Three leads run along the bare round forearm of a small robot arm to its hand. They must stay flat against it while the joints at both ends move. One clip, 16 mm from the forearm's root, has to hold them.

- The forearm is an aluminium tube, 11 mm outside and 5 inside.
- Angles round it: 180° is the far side, 270° the underside. There is an M2 thread at 300°, through the tube's wall.
- The leads lie side by side from 182° on: a round lead of 1.2 mm, one of 2.4 mm and a flat ribbon 5.1 × 1.7 mm.
- They must not be crushed, and they already have their plugs on when the clip is fitted.
- Screw heads may not stand out, because loops of lead swing past.
- Needed: 150 a year, for dry rooms.

The plugs are on already, so the clip can't be threaded over the leads. It is an open saddle that spans 152° of the tube, less than half a turn, and goes on from the side.

Under it is a way 2.5 mm high and 92° long. At its middle radius that is 10.8 mm of arc, against 5.1 + 2.4 + 1.2 = 8.7 mm of leads. So all three lie side by side, and the thickest still has 0.1 mm over it.

Beyond the way the clip is solid down to the tube. The M2 screw sits there and clamps nylon on metal, not the leads. Its head sinks into a 4.4 mm counterbore, 1.7 deep, with 2 mm of nylon left under it. A screw 5 mm long then uses the full 3 mm of the tube's wall.

The clip is 11 mm long, and its roof is 1.2 mm thick. PA12 powder prints this curved shape on end, with no supports to remove from the way.

The part in OpenSCAD (millimetres):

```openscad
/* Lead clip. Holds the hand's three leads side by side against the forearm's tube: two round ones and a flat ribbon.
The origin is on the tube's axis at the clip's middle, 16 mm from the forearm's root; z runs toward the hand. */

$fn = 96;
eps = 0.1;

CLEAR_2 = 2.2;  // clearance hole
LINK_D = 11;
CLIP_L = 11;
CLIP_SEAT = 7.5;
CLIP_D = 18.4;
CLIP_WAY = 16;
// degrees round the tube: 180 is its far side, 270 its underside
CLIP_ARC = [174, 326];
CLIP_WAY_ARC = [182, 274];
CLIP_SCREW = 300;

module arc_wall(inner, outer, length, arc) {
    rotate([0, 0, arc[0]])
        rotate_extrude(angle = arc[1] - arc[0])
            translate([inner / 2, -length / 2])
                square([(outer - inner) / 2, length]);
}

// z outward along the clip's screw
module clip_axis() {
    rotate([0, 90, CLIP_SCREW]) children();
}

difference() {
    arc_wall(LINK_D, CLIP_D, CLIP_L, CLIP_ARC);
    arc_wall(LINK_D - 2 * eps, CLIP_WAY, CLIP_L + 2 * eps, CLIP_WAY_ARC);
    clip_axis() {
        cylinder(r = CLEAR_2 / 2 + 0.1, h = CLIP_D / 2);
        translate([0, 0, CLIP_SEAT])
            cylinder(r = 2.2, h = CLIP_D / 2 - CLIP_SEAT + eps);
    }
}
```
